Each foot of a desktop pen plotter has an upright plate that joins the horizontal rail to two legs. Heights are from the desk, widths from the plate's middle.

- The rail's end is 40 wide and 20 high, centred at height 33, with M5 threads at ±10. The plate must keep it level against a twist of 0.9 N m.
- The legs are slotted profiles from height 2 to 52 behind the plate, with their slot lines at ±45. They take M5 slot nuts.
- A horizontal plate rests on top at height 52. Two M4 screws come down from it at ±31, in the middle of this plate's thickness, 10 mm deep, and need something to screw into.
- A cable plug of 10.8 x 4.8 mm passes into the rail's hollow centre.
- The carriage may run into the inner face with 44 N at height 15.5.
- The buyer assembles it. 800 a year.

Everything here is a flat outline except the seat for the rail, so I laser-cut 6 mm acrylic, 110 x 50, and mill only that seat and the rail's two holes in it.

Two screws in 5.5 mm holes would let the rail settle at an angle. So its end drops into a pocket 2 mm deep, 40.4 x 20.2, whose lower wall is exactly at height 23. The tightened screws hold the rail down on that wall; 0.9 N m over 40 mm is only about 23 N. A 0.3 mm chamfer leads it in, and 4 mm of plate remain under the screw heads. The rail's holes and the pocket come from one set-up on the mill.

For the M4 screws, slots 4.5 wide run 12 mm down from the top edge, crossed by openings of 7.3 x 3.5 that trap ordinary nuts, so there are no threads in acrylic. Four 5.5 mm holes at heights 10 and 42 serve the legs. An upright slot of 14 x 6 in the middle passes the plug.

The part in CadQuery (millimetres):

```python
"""Leg plate. Its y is the height over the desk; the top face looks toward the rail."""

import cadquery as cq

CELL = 20  # grid of the slotted profiles
PROFILE_R = 1.5
RAIL_SEAT = 2  # each end of the rail lies so deep in a pocket of its leg plate
RAIL_Z = 33
LEG_L = 50
PAD_T = 2  # rubber under each leg: the machine stays put up to about 14 N
LEG_TOP = PAD_T + LEG_L
THIN = 6
EDGE_R = 1
CLEAR = {2: 2.4, 3: 3.4, 4: 4.5, 5: 5.5}
LEAD_IN = 0.3
FOOT_W = 110
LEG_Y = (FOOT_W - CELL) / 2
LEG_SCREW_Z = (10, 42)
RAIL_POCKET = (2 * CELL + 0.4, CELL + 0.2, PROFILE_R + 0.1)  # wide, high, corner: the rail lies on its lower wall, which keeps it level
TRAP_Y = 31  # M4 screws from the horizontal plate on top into nuts in the leg plate
TRAP_DROP = 3.5
TRAP_NUT = (7.3, 3.5)
TRAP_DEEP = 12
WIRE_SLOT = (14, 6)  # a lead with its plug is drawn through here and along the hollow of the rail
SIDES = (-1, 1)
LEG_SIDE_SCREWS = [(s * LEG_Y, z) for s in SIDES for z in LEG_SCREW_Z]
RAIL_SCREWS = [(s * CELL / 2, RAIL_Z) for s in SIDES]  # into the rail's cores
POCKET_Z = RAIL_Z + (RAIL_POCKET[1] - CELL) / 2

pocket_w, pocket_h, pocket_r = RAIL_POCKET
pocket = (
    cq.Workplane("XY", origin=(0, POCKET_Z, THIN - RAIL_SEAT))
    .rect(pocket_w, pocket_h)
    .extrude(RAIL_SEAT)
    .edges("|Z")
    .fillet(pocket_r)
)
rim = cq.selectors.BoxSelector(
    (-pocket_w / 2 - 1, POCKET_Z - pocket_h / 2 - 1, THIN - 1),
    (pocket_w / 2 + 1, POCKET_Z + pocket_h / 2 + 1, THIN + 1),
)

plate = (
    cq.Workplane("XY")
    .moveTo(0, PAD_T + LEG_L / 2)
    .rect(FOOT_W, LEG_L)
    .extrude(THIN)
    .edges("|Z")
    .fillet(EDGE_R)
    .pushPoints(LEG_SIDE_SCREWS + RAIL_SCREWS)
    .circle(CLEAR[5] / 2)
    .cutBlind(THIN)
    .pushPoints([(0, RAIL_Z)])
    .slot2D(*WIRE_SLOT, angle=90)
    .cutBlind(THIN)
    .pushPoints([(s * TRAP_Y, LEG_TOP - TRAP_DEEP / 2) for s in SIDES])
    .rect(CLEAR[4], TRAP_DEEP)
    .cutBlind(THIN)
    .pushPoints([(s * TRAP_Y, LEG_TOP - TRAP_DROP - TRAP_NUT[1] / 2) for s in SIDES])
    .rect(*TRAP_NUT)
    .cutBlind(THIN)
    .cut(pocket)
    .faces(">Z")
    .edges(rim)
    .chamfer(LEAD_IN)
)

result = plate
```
